The roller chain of a slow charging drive needs its slack taken up when it is fitted, and again after it has worn.

Datum: the face of a 5 mm steel plate beside the chain.
- The chain's mid-plane is 13 mm from the plate.
- Chain 06B-1: rollers 6.35 mm, 5.7 mm between the inner plates. The link plates are 8.2 mm high, and the pins end 6.75 mm from the mid-plane.
- The plate has a slot 9 mm wide with 18 mm of adjustment. An M8 x 20 screw with a 2 mm washer comes through it from behind.
- The tensioner presses on the slack run from inside.
- Chain speed about 0.03 m/s, in short runs.
- 1500 a year.

At 0.03 m/s on a slack run a bearing would earn nothing. The tensioner is one fixed piece, clamped in the slot, and the chain's own rollers roll over its rim.

The rim is 30 mm across and 5.3 mm wide, so it fits between the inner plates. Behind it the hub drops to 24 mm. The link plates hang about 0.9 mm below the rollers and, lying straight across the round rim, still clear the hub by about 1.4 mm. The hub also sets the rim 13 mm from the plate, in line with the chain.

An M8 thread runs right through. The screw reaches 13 mm into it, and the piece is 15.65 mm long, so nothing sticks out. All of it is round about one axis: turned and tapped from free-cutting bar, then zinc-plated. The rim's edges are chamfered 0.5 mm to let the chain in.

The part in OpenSCAD (millimetres):

```openscad
// Chain tensioner. Clamped in a slot of the motor plate, which lies on z = 0; the chain's rollers run over its rim.

$fn = 180;

PLATE_T = 5;
MOTOR_PLATE_X = 115;
CHAIN_X = 133;
TOOTH_W = 5.3;
TENSIONER_D = 30;
TENSIONER_HUB = 24;

hub = TENSIONER_HUB / 2;
rim = TENSIONER_D / 2;
middle = CHAIN_X - MOTOR_PLATE_X - PLATE_T;
near = middle - TOOTH_W / 2;
far = middle + TOOTH_W / 2;

module tensioner() {
    rotate_extrude()
        polygon([
            [4, 0], [hub, 0], [hub, near], [rim - 0.5, near], [rim, near + 0.5],
            [rim, far - 0.5], [rim - 0.5, far], [4, far]
        ]);  // M8
}

tensioner();
```
